On each side of a crane's head a track roller, 47 mm in diameter and 16 mm wide, runs on a level rail. Design the part that ends its travel and stops it from lifting. From the head's turning axis, the roller's centre moves between 63 mm behind and 100 mm ahead, always 32.8 mm above the base on which the 9.3 mm rail lies. At each end it meets a buffer 20 mm across and 8 mm high, with an M6 stud 10 mm long, which yields about 2.7 mm under a 6 J knock. An upright cheek plate stands outside the rail, and swinging links leave 26.8 mm inboard of it. The plate ends 145 mm ahead of the axis, where it rises 76.5 mm above the base. Eighty a year.

One frame round the roller can do both jobs. It is plasma-cut from 25.4 mm S235 plate, which backs the whole 20 mm buffer and still fits the 26.8 mm beside the links. It is welded flat against the cheek.

The opening runs from 94.5 mm behind the axis to 131.5 mm ahead: the roller's travel, its radius and one buffer at each end. Its roof passes 1.5 mm above the roller, so the roller can't climb off the rail.

A 6 J knock over 2.7 mm peaks near 4.5 kN. The thinner leg is 13.5 mm and takes it 25 mm below the roof. Even without help from the weld to the cheek, that bends it to about 145 MPa, against a yield of 225 for S235 this thick. Each leg has an M6 thread right through at the roller's height, longer than the buffer's stud. The inner corners have a 5 mm radius.

The part in CadQuery (millimetres):

```python
"""Roller cage. x runs ahead from the head's turning axis, y up from the floor, with the rail's base at BOX_TOP, and z through the plate."""

from math import cos, radians, sin
import cadquery as cq

T10 = 9.53
T25 = 25.4
SHORT_SIDE = 190
MAIN_ANGLE, FORE_ANGLE = 55.4, -29


def onward(point, length, angle):
    return point[0] + length * cos(radians(angle)), point[1] + length * sin(radians(angle))


A = (-228, 1027)  # main arm on the lift carriage
B = onward(A, SHORT_SIDE, MAIN_ANGLE)  # strut on the main arm
C = onward(B, SHORT_SIDE, FORE_ANGLE)  # reach axle
C_IN, C_OUT = -63, 100  # ends of the roller centre's travel, from the head's turning axis
ROLLER = (20, 47, 16)
ROLLER_R = ROLLER[1] / 2
HEAD_FRONT = 145
GRIND_STOCK = 0.2
REACH_RAIL = (22.225, T10 - GRIND_STOCK)  # width, height
BOX_TOP = C[1] - ROLLER_R - REACH_RAIL[1]
BUFFER = (20, 8, 10)  # across, high, length of its M6 stud
CAGE_OPENING = (C_IN - ROLLER_R - BUFFER[1], C_OUT + ROLLER_R + BUFFER[1])
CAGE_REAR, CAGE_TOP, CAGE_ROOF = -110, 1132, C[1] + ROLLER_R + 1.5


def make_roller_cage():
    rear, front = CAGE_OPENING
    opening = (
        cq.Workplane("XY", origin=(rear, BOX_TOP, 0))
        .box(front - rear, CAGE_ROOF - BOX_TOP, T25, centered=False)
        .edges("|Z and >Y").fillet(5)
    )
    return (
        cq.Workplane("XY", origin=(CAGE_REAR, BOX_TOP, 0))
        .box(HEAD_FRONT - CAGE_REAR, CAGE_TOP - BOX_TOP, T25, centered=False)
        .edges("|Z and >X and >Y").fillet(20)
        .edges("|Z and <X and >Y").fillet(10)
        .cut(opening)
        .faces("<X").workplane(origin=(CAGE_REAR, C[1], T25 / 2)).hole(6, 20)
        .faces(">X").workplane(origin=(HEAD_FRONT, C[1], T25 / 2)).hole(6, 20)
    )


result = make_roller_cage()
```
